- Removable panel that fills an opening in the front shell of a humanoid's chest.
- Datum: the torso's middle plane, its turning axis, and the top of the torso's base plate.
- Opening: from 3 to 151 mm above the base plate; 170 mm wide at its lower edge and 119 mm at the top, with upper corners of 33 mm radius.
- The shell's outside lies 100 mm ahead of the axis at the lower edge and 122 mm at the top. The panel must continue its curve.
- Base plate: 8 mm thick, with two countersunk M4 holes 40 mm to each side and 90 mm ahead. Screws go in from below; none may show in front.
- Behind are a battery, 62 mm ahead of the axis, a lead that reaches 87 mm ahead at 112 mm up, and the shell's lower bracket. This crosses behind the opening, with its front 84 mm ahead and its top 24 mm above the base plate.
- Load: a hand's push. Indoors.
- 20 a year.

All fixings are at the foot, so the panel stands up like a cantilever, nearly 150 mm high. A plain skin of 2.5 mm would give way under a hand. Two ribs, each 10 mm wide, run up behind it for 132 mm. They are deepest at the foot, where a push on the top bends them most, and taper upward to stay clear of the lead. At the foot their backs stay 0.5 mm clear of the shell's bracket.

The ribs also stand on the base plate and hold M4 inserts, right above its holes. The inserts are glued, since resin would not melt round a hot one.

The panel takes its curve from the shell's own surface and leaves a gap of 0.7 mm at the sides and top, which allows for the tolerance of shell and print.

Skin and ribs are printed together in resin, which gives a clean visible face. At 20 a year no mould is worth its cost, and ribs this thick would leave sink marks in a moulding.

The part in FreeCAD (millimetres):

```python
"""Chest panel, in the robot's coordinates.

z is up from the ground, and the base plate's top lies at z = 1038. The front is -y; the torso turns about x = y = 0.
"""

import math
import FreeCAD as App
import Part
from FreeCAD import Vector

WALL = 2.5
# Rows of height, half width, front and back; the last one only gives the slope at the panel's top
CHEST = ((1041, 137, -100, 20), (1100, 159, -109, 29), (1161, 180, -118, 38), (1188, 183, -122, 42),
         (1283, 183, -122, 42))
FULL = (3.2, 3.2)
MID = -40


def outline(z, half, front, back):
    """A closed section at height z: two half superellipses that meet on the widest line."""
    edges = []
    for reach, power in zip((front - MID, back - MID), FULL):
        turns = [k * math.pi / 400 for k in range(401)]
        fine = [Vector(half * math.copysign(abs(math.cos(t)) ** (2 / power), math.cos(t)),
                       MID + reach * round(math.sin(t), 9) ** (2 / power), z) for t in turns]
        run = [0.0]
        for a, b in zip(fine, fine[1:]):
            run.append(run[-1] + (b - a).Length)
        points = [fine[0]]
        for k in range(1, 14):
            s = run[-1] * k / 14
            i = sum(r <= s for r in run) - 1
            points.append(fine[i] + (fine[i + 1] - fine[i]) * ((s - run[i]) / (run[i + 1] - run[i])))
        points.append(fine[-1])
        way = Vector(0, math.copysign(run[-1] / 14, reach), 0)
        curve = Part.BSplineCurve()
        curve.interpolate(Points=points, InitialTangent=way, FinalTangent=way * -1,
                          Parameters=[float(k) for k in range(15)], Scale=False)
        edges.append(curve.toShape())
    return Part.Wire(edges)


def even(rows):
    """Rows at even steps, on curves that pass through the given ones and never overshoot them."""
    steps = [math.dist(a, b) for a, b in zip(rows, rows[1:])]
    rates = [[(v - u) / h for u, v in zip(a, b)] for a, b, h in zip(rows, rows[1:], steps)]
    slopes = [rates[0], *([2 * p * q / (p + q) if p * q > 0 else 0 for p, q in zip(a, b)] for a, b in zip(rates, rates[1:])), rates[-1]]
    out, count = [rows[0]], 2 * len(rows) - 1
    for i in range(1, count - 1):
        s, k = i * sum(steps) / (count - 1), 0
        while s > steps[k]:
            s, k = s - steps[k], k + 1
        t, h = s / steps[k], steps[k]
        out.append([(1 + 2 * t) * (1 - t) ** 2 * a + t * (1 - t) ** 2 * h * p + t * t * (3 - 2 * t) * b + t * t * (t - 1) * h * q
                    for a, b, p, q in zip(rows[k], rows[k + 1], slopes[k], slopes[k + 1])])
    return [*out, rows[-1]]


def skin_body(wall=0.0, end=-1):
    """The solid inside the skin; with wall, the room inside its shell, whose lower end is shifted by end."""
    moved = []
    for k, row in enumerate(CHEST[:-1]):
        a, b = CHEST[max(k - 1, 0)], CHEST[k + 1]
        slopes = [(b[i] - a[i]) / (b[0] - a[0]) for i in (1, 2, 3)]
        shift = end if wall and k == 0 else 0
        moved.append((row[0] + shift, *(v + shift * s + way * wall * math.hypot(1, s) for v, s, way in zip(row[1:], slopes, (-1, 1, -1)))))
    return Part.makeLoft([outline(*row) for row in even(moved)], True, False, False, 8)


INSERT = {3: 4, 4: 6}


def insert_holes(places, m, glued=False):
    """Inserts are pressed hot into ABS, and glued into resin."""
    return [Part.makeCylinder((m + 1 + 0.2 * glued) / 2, INSERT[m] + 2, place) for place in places]


def prism(corners, way):
    """Extrudes a flat outline through corners."""
    return Part.Face(Part.makePolygon([*corners, corners[0]])).extrude(way)


BASE = (1030, 1038)
CHEST_BOTTOM = CHEST[0][0]
PANEL_SCREWS = [(x, -90) for x in (-40, 40)]


def panel_block():
    """The panel's outline, from y = -140 to -70."""
    corners = [(88, CHEST_BOTTOM - 20), (59, 1188), (-59, 1188), (-88, CHEST_BOTTOM - 20)]
    block = prism([Vector(x, -140, z) for x, z in corners], Vector(0, 70, 0))
    upper = [e for e in block.Edges if e.CenterOfMass.z > 1187 and abs(e.CenterOfMass.x) > 58]
    return block.makeFillet(32, upper)


rib_room = skin_body(WALL / 2, -4)
ribs = []
for x, _ in PANEL_SCREWS:
    profile = [(-84.5, BASE[1]), (-84.5, 1052), (-116, 1170), (-130, 1170), (-130, BASE[1])]
    rib = prism([Vector(x - 5, y, z) for y, z in profile], Vector(10, 0, 0))
    ribs.append(rib.common(rib_room))

panel = skin_body().cut(skin_body(WALL))
panel = panel.common(panel_block())
panel = panel.fuse(ribs).removeSplitter()
panel = panel.cut(insert_holes([Vector(*at, BASE[1]) for at in PANEL_SCREWS], 4, glued=True))

result = panel.removeSplitter()
Part.show(result)
```
